Each leg of a 195 g walking toy is driven by one of these, with a throw of 6.5 mm. Depths in mm are from the shoulder on the drive shaft, outward positive.

- Shaft: hexagon, 3 across flats, inward of 0; round, 2 across, from 0 to 2.65. A groove at 1.6 takes an E-clip 4 across and 0.4 thick.
- Gearbox: the output gear's journal ends at -14.25. The shaft slides freely through it, and your part has to stop that.
- Knee: a brass sleeve, 4.5 across, fixed to the leg, turns in your part. It is free from 2.85 to -3.95, between a flange and a washer. The leg's face passes at 3.65.

The motor stalls at 83 mN m. On one foot, the body's roll puts 54 mN m across the knee, and the robot must not lean visibly. Dry, no oil. 60,000 a year.

Brass has to turn in it without oil, so the crank is moulded in acetal. Roll decides the knee's eye: it fills the sleeve's free length but for 0.3 mm, so it is 6.5 mm long. With 0.15 mm of play in the bore it leans by 0.15/6.5, or 1.3 degrees. The eye is 8.4 mm across, which leaves 1.9 mm of wall.

Torque passes through a hexagon seat 6 mm long, pressed on with 0.06 mm of interference. A 1.2 mm floor meets the shaft's shoulder and sets the depth, and the clip lies over that floor. Neither torque nor retention then depends on the press fit, which relaxes. The face round the clip is sunk 1.5 mm below the eye, so clip and shaft end stay clear of the leg.

The hub, 5.8 mm across, runs inward to -14.15, 0.1 mm from the journal. One crank at each end thus keeps the shaft from sliding.

The model, in CadQuery:

```python
"""Crank. The outer face of its eye lies on z = 0; the clip lies over the step beside it, and the hub points inward, to -z."""

import math
import cadquery as cq

PLATE_T = 3  # legs, links, side plates and chest plate
DRAFT = 0.5  # degrees, on ribs and bosses
LEAD_IN = 0.3
CRANK_R = 6.5  # short, so that each heel lands well behind the robot's weight
SLEEVE_D = 4.5
SLEEVE_FLANGE_T = 0.8
END_PLAY = 0.3
SLEEVE_L = SLEEVE_FLANGE_T + PLATE_T + END_PLAY
CRANK_T, CRANK_EYE_D, BORE_PLAY = 6.5, 8.4, 0.15
CHEST_W = 52
SIDE_Y = CHEST_W / 2  # outer faces
LINK_Y = SIDE_Y + SLEEVE_L - END_PLAY / 2
SLOT_PLAY = 0.1
GEAR_PLAY = 0.5
PRESS = 0.06  # interference of acetal hubs on steel; a knurl, or the hexagon and the clips, hold them when it relaxes
BOSS_Y = 12.5
SHAFT_AF = 3
SHAFT_END_D = 2
JOURNAL_Y = BOSS_Y + GEAR_PLAY
CLIP_DEPTH, CRANK_FLOOR, CRANK_SEAT_L, CRANK_HUB_D, CRANK_HUB_BORE = 1.5, 1.2, 6, 5.8, 3.6
CRANK_HUB_L = LINK_Y - JOURNAL_Y - SLOT_PLAY


def hexagon_seat(flats, depth, z, mouth=LEAD_IN):
    """A bore for the crank shaft, with a tapered mouth of that length on the given z."""
    across = 1 / math.cos(math.radians(30))  # corners to flats
    bore = cq.Workplane("XY", origin=(0, 0, z)).polygon(6, flats * across).extrude(depth)
    taper = (
        cq.Workplane("XY", origin=(0, 0, z))
        .polygon(6, (flats + LEAD_IN) * across)
        .workplane(offset=mouth)
        .polygon(6, flats * across)
        .loft()
    )
    return bore.union(taper)


def case_boss(d, root, tip, x=0):
    """A round boss with draft, from z = root to z = tip."""
    return cq.Workplane("XY", origin=(x, 0, root)).circle(d / 2).extrude(tip - root, taper=2 * DRAFT)


def cored_hole(d, depth, z):
    """The room of a core pin that stands on the given z and has tapered to d at its tip."""
    root_r = d / 2 + depth * math.tan(math.radians(DRAFT))
    return cq.Workplane("XY", origin=(0, 0, z)).circle(root_r).extrude(depth, taper=DRAFT)


floor = CLIP_DEPTH + CRANK_FLOOR
web_w = CRANK_HUB_D + LEAD_IN
crank = (
    cq.Workplane("XY", origin=(CRANK_R / 2, 0, -CLIP_DEPTH))
    .slot2D(CRANK_R + web_w, web_w)
    .extrude(CLIP_DEPTH - CRANK_T, taper=DRAFT)
    .union(case_boss(CRANK_HUB_D, -CRANK_T, -CRANK_HUB_L))
    .union(cq.Workplane("XY", origin=(CRANK_R, 0, 0)).circle(CRANK_EYE_D / 2).extrude(-CLIP_DEPTH))
    .union(case_boss(CRANK_EYE_D, -CLIP_DEPTH, -CRANK_T, x=CRANK_R))
)

# the eye's bore, eased on z = 0
crank = (
    crank.faces(">Z")
    .workplane(origin=(CRANK_R, 0, 0))
    .cskHole(SLEEVE_D + BORE_PLAY, SLEEVE_D + BORE_PLAY + LEAD_IN, 90)
)

# the hole for the shaft's end, eased on the inner side of the floor
crank = crank.copyWorkplane(
    cq.Workplane("XY", origin=(0, 0, -floor)).workplane(invert=True)
).cskHole(SHAFT_END_D - PRESS, SHAFT_END_D - PRESS + LEAD_IN, 90)

crank = crank.cut(hexagon_seat(SHAFT_AF - PRESS, CRANK_SEAT_L, -floor - CRANK_SEAT_L))
crank = crank.cut(cored_hole(CRANK_HUB_BORE, CRANK_HUB_L - floor - CRANK_SEAT_L, -CRANK_HUB_L))

result = crank
```
